- Holds three phase studs of an alternator above its two diode sinks, the positive one live and the negative one earthed, and insulates them from both.
- Datum: middle stud's axis, on the sinks' common top face; y toward the positive sink, in mm.
- Studs: M5 hex screws, heads down, 8 across flats and 3.5 high, at x = −20, 0 and 20. A steel sleeve round each, 6.5 x 2.5 long, takes the force of its nuts. Nut torque is 4 Nm, with no access to the heads.
- Diode leads: 1.3 thick, at the same x, y = ±11.5.
- Positive sink's M5 screws: x = ±38, y = 11.5, pressing 0.71 kN through 15 mm washers. They must not touch the sink (8.2 holes, 9 thick) or the 2 mm washers below it; earthed frame follows.
- Negative sink's screws: x = ±38, y = −11.5, with 11.8 flanges that must bear on metal.
- Diode junctions below reach 195 °C.
- 30,000 a year.

Heat and insulation together point to PPS with 40% glass, injection moulded. The block is an arch, 8.5 mm high with a 2.5 mm roof, as thick as the steel sleeves are long, so the stud nuts clamp metal only. Hex pockets under the roof, 8.2 mm across flats, stop the heads from turning. The heads hang 2.5 mm clear of the sinks.

At each end a 2.5 mm ear lies on the positive sink. The screw's 0.71 kN spreads over the 124 mm² that the sink backs, or 5.7 MPa. From the ear a moulded tube runs down 10.7 mm round the screw, through sink and washer, and ends 0.3 mm above the frame so that it bears no load.

The two corners over the negative sink's screws are cut away, and those flanges sit on metal. Six 2.5 mm holes pass the diode leads with room for misalignment.

CAD program (CadQuery, mm):

```python
"""Terminal block. Lies across both sinks, keeps the studs' heads from turning, and sleeves the positive sink's screws."""

from math import cos, radians, tan
import cadquery as cq

ROW = 11.5
DIODE_PITCH = 20
MOUNT_X = 38
SEAT_Z = 83
SINK_TOP = 94
BLOCK_H = 8.5
BLOCK_WALL = 2.5
BLOCK_HALF_W = 17
BLOCK_EAR = 9.5
LIMITER_HOLE = 6.7


def slope(degrees):
    return tan(radians(degrees))


DIODES = [-DIODE_PITCH, 0, DIODE_PITCH]


def rounded(width, height, radius):
    return cq.Sketch().rect(width, height).vertices().fillet(radius)


def post(points, foot, top, radius, draft=2):
    """Round moulded bosses, or the pins that core holes, from z = foot to z = top, where they have that radius."""
    return (
        cq.Workplane(origin=(0, 0, foot))
        .pushPoints(points)
        .circle(radius + abs(top - foot) * slope(draft))
        .extrude(top - foot, taper=draft)
    )


roof, end, ears = BLOCK_H - BLOCK_WALL, MOUNT_X + BLOCK_EAR, [(x, ROW) for x in (-MOUNT_X, MOUNT_X)]
studs = [(x, 0) for x in DIODES]
half = [(27.3, roof), (27.7, 0), (end, 0), (end, BLOCK_WALL), (30.1, BLOCK_WALL), (29.7, BLOCK_H)]
block = (
    cq.Workplane("XZ")
    .polyline(half + [(-x, z) for x, z in half[::-1]])
    .close()
    .extrude(ROW + BLOCK_EAR, both=True)
)
for corner_x, radius in [(27.3, 1), (30.1, 0.5), (29.7, 2)]:
    block = block.edges("|Y").filter(lambda e: abs(abs(e.Center().x) - corner_x) < 0.01).fillet(radius)

plan = (
    cq.Workplane(origin=(0, (ROW + BLOCK_EAR - BLOCK_HALF_W) / 2, 0))
    .placeSketch(rounded(2 * end, BLOCK_HALF_W + ROW + BLOCK_EAR, 4))
    .extrude(BLOCK_H, taper=1.5)
)
block = block.intersect(plan)

# The negative sink's screws pass it by, and bear on metal
notch = (
    cq.Workplane(origin=(MOUNT_X + 5.3, -ROW - 3, BLOCK_H))
    .placeSketch(rounded(24, 24, 2))
    .extrude(-BLOCK_H, taper=1.5)
)
block = block.cut(notch).cut(notch.mirror("YZ"))

block = block.union(post(studs, roof, roof - 3, 6.3, 2))
heads = (
    cq.Workplane(origin=(0, 0, roof))
    .pushPoints(studs)
    .polygon(6, 2 * 4.1 / cos(radians(30)))
    .extrude(-3)
)
block = block.cut(heads)

reach = SEAT_Z + 0.3 - SINK_TOP  # on through the insulating washers
block = block.union(post(ears, 0, reach, 3.85, 0.6))
block = block.cut(post(ears, BLOCK_WALL, reach, 2.6, 0.6))

result = (
    block.faces(">Z")
    .workplane(origin=(0, 0, 0))
    .pushPoints(studs)
    .hole(LIMITER_HOLE)
    .rarray(DIODE_PITCH, 2 * ROW, 3, 2)
    .hole(2.5)
)
```
